- Task: end fitting for a rover's camera mast. One joins the mast to the deck, the other carries the pan servo on top; a single part for both is wanted.
- Datum: mast axis; y toward the rear, in mm.
- Mast: square tube, 30 outside, 26 inside. It should come off for repair.
- Deck: four M4 threads on a 48 square.
- Servo: stands on the outer face, 28 wide, from y = -20 to y = 26. M3 threads at (±10, 19), screwed from the mast's side.
- At the deck, leads pass through the middle; their plugs are 11 across, and a bush with a 16 outside lines the way. They leave through holes in the tube's walls, 34 below its upper end, so none passes the upper fitting.
- Load: a hand pulling at the cameras, 20 N m at the deck.
- Dry, dusty, sunny. Four a year.

A plate with a plug that enters the tube needs no welding and comes apart with two screws. I mill both as one piece from a 6061-T6 block and anodise it black.

The plug is 25.8 mm square, 0.1 mm loose a side, and 20 mm long. Under 20 N m it presses on the tube with about 20 / 0.0133 = 1.5 kN near each end, which the flat sides bear easily. An M3 thread across it takes a screw from either side.

The plate is 60 mm square and 6 thick. It holds the 48 mm screw square and is larger than the servo. The servo's screws lie 19 mm back, so their heads just clear the tube's outside at 15 mm. At the deck those two holes stay empty. A 16 mm bore passes the plugs and takes the bush.

The model, in FreeCAD:

```python
"""Mast flange. One at each end of the mast; the upper one carries the pan servo."""

import FreeCAD as App
import Part
from FreeCAD import Vector

MAST = 30
MAST_WALL = 2
MAST_FLANGE = 60
MAST_FLANGE_T = 6
MAST_PLUG = 20
MAST_BOLTS = 48
SERVO_FOOT_BOLTS = ((-10, 27), (10, 27))
PAN_AHEAD = 8  # the servo's axis stands so far ahead of the mast's
PAN_SERVO_BOLTS = [(x, y - PAN_AHEAD) for x, y in SERVO_FOOT_BOLTS]
CLEAR = {2: 2.4, 2.5: 2.9, 3: 3.4, 4: 4.5, 5: 5.5, 6: 6.6}  # clearance holes, ISO 273 medium
X = Vector(1, 0, 0)
Z = Vector(0, 0, 1)


def corners(w, h):
    return [(x * w / 2, y * h / 2) for x in (-1, 1) for y in (-1, 1)]


def holes(mouths, along, d, depth):
    """Holes that start at the mouths and run along a direction."""
    return [Part.makeCylinder(d / 2, depth, Vector(*m), along) for m in mouths]


def level(points, z):
    return [(x, y, z) for x, y in points]


def rounded_block(w, h, r):
    """A square block on z = 0, centred on the z axis, with rounded upright edges."""
    block = Part.makeBox(w, w, h, Vector(-w / 2, -w / 2, 0))
    upright = [e for e in block.Edges if e.BoundBox.ZLength > h / 2]
    return block.makeFillet(r, upright)


MAST_PLUG_W = MAST - 2 * MAST_WALL - 0.2
MAST_SCREW_Z = MAST_PLUG / 2
MAST_BORE = 16

flange = rounded_block(MAST_FLANGE, MAST_FLANGE_T, 3)
plug = rounded_block(MAST_PLUG_W, MAST_FLANGE_T + MAST_PLUG, 2)
flange = flange.fuse(plug).removeSplitter()

cuts = holes([(0, 0, 0)], Z, MAST_BORE, MAST_FLANGE_T + MAST_PLUG)
cuts += holes(level(corners(MAST_BOLTS, MAST_BOLTS), 0), Z, CLEAR[4], MAST_FLANGE_T)
cuts += holes(level(PAN_SERVO_BOLTS, 0), Z, CLEAR[3], MAST_FLANGE_T)
cuts += holes([(MAST_PLUG_W / 2, 0, MAST_FLANGE_T + MAST_SCREW_Z)], -X, 3, MAST_PLUG_W)
for hole in cuts:
    flange = flange.cut(hole)

result = flange.removeSplitter()
Part.show(result)
```
